Welding current must not reach the robot that carries the torch. Design the disc between them. Origin at the centre of the robot's tool face.
- Tool face: Ø50, recess Ø25 × 5, four M6 threads on Ø40 at 45°, and a Ø6 pin at (20, 0) that stands out 8 mm. Screw heads there are Ø10 × 6 on Ø12 × 1.6 washers.
- Torch bracket: a flat metal foot, Ø66. Its M5 screws at (±11, ±25) reach 13 mm into the disc, and two Ø4 pins at (0, ±28) reach 8 mm.
- No metal of one side may come within 2 mm of the other.
- Torch and bracket weigh about 2 kg, centred 200 mm ahead, and are swung hard: about 12 N m.
- Warm, with spatter. The torch must return to its place after removal.
- Yearly need: 1,500.

I turn the disc from phenolic laminate, which insulates, stays stiff when warm and holds a thread if it is tightened gently.

The gaps set its thickness of 16 mm. The robot's M6 screws clamp 6 mm of laminate at the bottom of 13 mm counterbores. With washer and head they end at 13.6 mm, 2.4 mm below the bracket. The bracket's M5 screws come 13 mm the other way and stop 3 mm before the tool face. Each side has its own screws, and none goes right through.

Under 12 N m the M5 screws pull hardest across their narrow spacing of 22 mm, with 12 / (2 × 0.022) = 270 N each, which long threads in laminate can bear.

A 4 mm spigot, Ø24.96, centres the disc in the tool face, and the Ø6 pin sets its angle. Two blind 4.03 mm holes take the bracket's pins, with 4.5 mm of laminate left below. The diameter matches the bracket's foot.

CAD program (build123d, mm):

```python
"""Insulator."""

import math
from types import SimpleNamespace as Sizes
from build123d import *

CUT = Mode.SUBTRACT


def polar(radius, degrees):
    return radius * math.cos(math.radians(degrees)), radius * math.sin(math.radians(degrees))


def ring(pcd, count, first=0):
    return [polar(pcd / 2, first + 360 * k / count) for k in range(count)]


def grid(w, h, x=0, y=0):
    return [(x + a * w / 2, y + b * h / 2) for a, b in ((1, 1), (-1, 1), (-1, -1), (1, -1))]


def grown(outline, by):
    return [(x, y, r + by) for x, y, r in outline]


def Tapped(at, points, d, depth, through=False, pitch=None):
    return Sizes(kind="tap", at=at, points=points, d=d, depth=depth, through=through, pitch=pitch or PITCH[d])


def Drilled(at, points, d, depth):
    return Sizes(kind="drill", at=at, points=points, d=d, depth=depth)


def Reamed(at, points, d, depth, through=True):
    return Sizes(kind="ream", at=at, points=points, d=d, depth=depth, through=through)


def Spotted(at, points, d, height):
    """Spot faces or counterbores, with their floor on the plane."""
    return Sizes(kind="spot", at=at, points=points, d=d, height=height)


PITCH = {3: 0.5, 4: 0.7, 5: 0.8, 6: 1, 8: 1.25, 10: 1.5, 12: 1.75, 14: 2, 16: 2}
CLEAR = {3: 3.4, 4: 4.5, 5: 5.5, 6: 6.6, 8: 9, 10: 11, 12: 13.5, 16: 18}
PLAY = 0.04
LEAD = 0.5
DOWEL, TORCH_PIN = Sizes(d=6, long=16), Sizes(d=4, long=16)  # ISO 2338
CORD = Sizes(d=2, deep=1.6, wide=2.8)  # O-rings and their grooves
FLANGE = Sizes(d=50, rear=58, thick=11, step=6, sunk=2, recess=25, deep=5, ring=16, bolts=ring(40, 4, 45), pin=(20, 0), grip=5)  # ISO 9409-1-40-4-M6
INSULATOR = Sizes(d=66, thick=16, spigot=4, grip=6, screws=grid(22, 50), pins=ring(56, 2, 90))
INSULATOR_CUTS = Sizes(
    heads=Spotted(Plane.XY.offset(INSULATOR.grip), FLANGE.bolts, 13, INSULATOR.thick - INSULATOR.grip),
    bolts=Drilled(Plane.XY.offset(INSULATOR.thick), FLANGE.bolts, CLEAR[6], INSULATOR.thick),
    pin=Reamed(Plane.XY.offset(INSULATOR.thick), [FLANGE.pin], DOWEL.d + 0.05, INSULATOR.thick),
    pins=Reamed(Plane.XY.offset(INSULATOR.thick), INSULATOR.pins, TORCH_PIN.d + 0.03, TORCH_PIN.long / 2 + 1, False),
    screws=Tapped(Plane.XY.offset(INSULATOR.thick), INSULATOR.screws, 5, INSULATOR.thick, True))


def tangents(outline):
    """For each circle of an outline: the straight from it to the next."""
    lines = []
    for (x0, y0, r0), (x1, y1, r1) in zip(outline, outline[1:] + outline[:1]):
        a = math.atan2(y1 - y0, x1 - x0) - math.acos((r0 - r1) / math.hypot(x1 - x0, y1 - y0))
        lines.append((Vector(x0 + r0 * math.cos(a), y0 + r0 * math.sin(a)), Vector(x1 + r1 * math.cos(a), y1 + r1 * math.sin(a))))
    return lines


def band(outline):
    """The sketch of an outline."""
    if len(outline) == 1:
        return Face(Wire.make_circle(outline[0][2], Plane(origin=(*outline[0][:2], 0))))
    lines = tangents(outline)
    return Face(Wire([e for (a, b), (c, _) in zip(lines, lines[1:] + lines[:1]) for e in (Edge.make_line(a, b), Edge.make_tangent_arc(b, b - a, c))]))


def polygon(points):
    return Face(Wire.make_polygon([Vector(*p) for p in points]))


def pad(outline, z0, z1, at=Plane.XY, draft=0, mode=Mode.ADD):
    """An outline drawn from z0 to z1, narrowing on the way by the draft."""
    first = at.offset(z0) * band(outline)
    if not draft:
        return extrude(first, z1 - z0, dir=at.z_dir, mode=mode)
    return loft([first, at.offset(z1) * band(grown(outline, -abs(z1 - z0) * math.tan(math.radians(draft))))], ruled=True, mode=mode)


def rounds(points, d, z0, z1, at=Plane.XY, mode=Mode.ADD):
    return extrude([at.offset(z0) * band([(x, y, d / 2)]) for x, y in points], z1 - z0, dir=at.z_dir, mode=mode)


def turn(profile, at=Plane.XY, mode=Mode.ADD):
    """A profile of (diameter, z) revolved about the plane's normal."""
    return revolve(at * polygon([(d / 2, 0, z) for d, z in profile]), Axis(at.origin, at.z_dir), mode=mode)


def tube(bore, d, z0, z1):
    return [(bore, z0), (d, z0), (d, z1), (bore, z1)]


def drilled_depth(holes):
    """A blind thread is drilled three pitches deeper, a blind reamed hole 2.5."""
    return holes.depth + (3 * holes.pitch if holes.kind == "tap" else 2.5)


def drilled_size(holes):
    return holes.d - holes.pitch if holes.kind == "tap" else round(holes.d) - (0.1 if holes.d < 8 else 0.2)


def machine(cuts):
    for cut in vars(cuts).values():
        if cut.kind == "seat":
            profile, top = [(0, 0)], 0
            for d, depth in cut.steps:
                profile += [(d + 2 * cut.lead, -top), (d, -top - cut.lead), (d, -depth)]
                top = depth
            turn(profile + [(0, -top)], cut.at, CUT)
        elif cut.kind == "pocket":
            pad(cut.outline, 0, cut.height, cut.at, mode=CUT)
        elif cut.kind == "groove":
            turn(tube(cut.d - CORD.wide, cut.d + CORD.wide, -CORD.deep, 0), cut.at, CUT)
        elif cut.kind == "spot":
            rounds(cut.points, cut.d, 0, cut.height, cut.at, CUT)
        else:
            rounds(cut.points, cut.d, -cut.depth, 0, cut.at, CUT)
            if cut.kind in ("tap", "ream") and not cut.through:
                rounds(cut.points, drilled_size(cut), -drilled_depth(cut), -cut.depth, cut.at, CUT)


def insulator_blank():
    i, spigot = INSULATOR, FLANGE.recess - PLAY
    return Sizes(outside=[(spigot - 2 * LEAD, -i.spigot), (spigot, LEAD - i.spigot), (spigot, 0), (i.d, 0), (i.d, i.thick - LEAD), (i.d - 2 * LEAD, i.thick)],
                 inside=[(0, -i.spigot), (0, i.thick)])


def blank(shape):
    turn(shape.outside + shape.inside[::-1])


with BuildPart() as insulator:
    blank(insulator_blank())
    machine(INSULATOR_CUTS)

result = insulator.part
```
